- Two of these a robot, 80,000 a year, lie across the travel of a pool cleaner, before and behind its inlet. They narrow the gap to the pool floor, so that the pump's suction holds the robot down.
- Datum: the underside of the hull's floor, at the middle of the part.
- Hull: floor 3 mm thick, with five 4 mm holes in a row at 48 mm pitch. The inlet's edge is 25 mm from this row.
- Pool floor: 14 mm below the datum.
- Pebbles of 6 mm must pass under it.
- The robot drives both ways, over steps and drain covers.
- Fitted by hand from below; replaceable.
- Chlorinated water.

It has to fold over a step in either direction and spring back, so it is moulded in TPE. The blade is 1.2 mm thick and ends 7 mm above the pool floor, which lets a 6 mm pebble through.

Thirteen slits at 16 mm pitch divide the blade into tongues. An obstacle folds only those that it meets, and the rest keep the gap small.

The blade hangs from a base strip 224 mm long, 10 mm wide and 2 mm thick. It stands near the strip's outer edge, away from the inlet, and so encloses more floor for the suction to act on.

Five buttons are moulded on. Their 4 mm shanks fill the holes, and tapered 5.2 mm heads pull through and snap behind the 3 mm floor. The material is soft enough for the heads to strip out of the mould without slides.

CAD program (build123d, mm):

```python
"""Long skirt. It lies across the travel, and ends high enough for leaves, twigs and pebbles to pass."""

import math
from build123d import *

draft = 1.0
tub_wall = 3.0
floor_z = 14.0
skirt_long = 224.0
skirt_short = 64.0
long_skirt_z = 7.0


def tan(degrees):
    return math.tan(math.radians(degrees))


def level(z, way=1):
    """A level plane that looks up, or down with its y turned round."""
    return Plane((0, 0, z), (1, 0, 0), (0, 0, way))


def cut(*shapes):
    add(list(shapes), mode=Mode.SUBTRACT)


def rect(x0, x1, y0, y1, r=0):
    return [(x0, y0, r), (x1, y0, r), (x1, y1, r), (x0, y1, r)]


def centred(x, y, length, width, r=0):
    return rect(x - length / 2, x + length / 2, y - width / 2, y + width / 2, r)


def outline(corners, inset=0.0):
    """A closed outline through corners (x, y, radius), counter-clockwise, set in by inset."""
    points, bends = [Vector(c[0], c[1]) for c in corners], []
    for k, p in enumerate(points):
        a, b = (p - points[k - 1]).normalized(), (points[(k + 1) % len(points)] - p).normalized()
        turn = math.atan2(a.cross(b).Z, a.dot(b))
        middle = Vector(-a.Y - b.Y, a.X + b.X).normalized()
        p, r = p + middle * (inset / math.cos(turn / 2)), corners[k][2] if len(corners[k]) > 2 else 0
        r = r and max(r - math.copysign(1, turn) * inset, 0.3)
        reach = r * abs(math.tan(turn / 2))
        bends.append((p - a * reach, r and p + middle * math.copysign(r / math.cos(turn / 2) - r, turn), p + b * reach))
    edges = []
    for (start, crown, end), following in zip(bends, bends[1:] + bends[:1]):
        edges += [Edge.make_three_point_arc(start, crown, end)] if isinstance(crown, Vector) else []
        edges.append(Edge.make_line(end, following[0]))
    return Wire(edges)


def stack(*wires):
    """A ruled loft through outlines."""
    return Solid.make_loft(list(wires), ruled=True)


def slab(plane, corners, height, angle=draft, inset=0.0):
    """An extrusion from the plane that narrows by its draft angle (or widens, if that is negative)."""
    if not angle:
        return Solid.extrude(Face(plane * outline(corners, inset)), plane.z_dir * height)
    return stack(plane * outline(corners, inset), plane.offset(height) * outline(corners, inset + abs(height) * tan(angle)))


def turned(profile, plane=Plane.XY, at=(0, 0)):
    """A revolve of (radius, height) points about the plane's normal."""
    solid = Solid.revolve(Face(Wire.make_polygon([(r, 0, z) for r, z in profile])), 360, Axis.Z)
    return plane.location * Pos(at[0], at[1]) * solid


skirt_pegs = {skirt_long: [-96, -48, 0, 48, 96], skirt_short: [-20, 20]}
length = skirt_long
edge_z = long_skirt_z

with BuildPart() as strip:
    add(slab(Plane.XY, rect(-length / 2, length / 2, -5, 5, 1), -2, 0))
    add(slab(level(-1), rect(-length / 2 + 1, length / 2 - 1, 3.6, 4.8), edge_z + 1 - floor_z, draft))
    cut(*[slab(level(-2.5), centred(16 * k, 4, 1.4, 6), -12, -draft) for k in range(1 - int(length / 32), int(length / 32))])
    add([turned([(0, -1), (2, -1), (2, tub_wall), (2.6, tub_wall), (2.6, tub_wall + 0.5), (1.2, tub_wall + 2.5), (0, tub_wall + 2.5)], at=(u, 0)) for u in skirt_pegs[length]])

result = strip.part
```
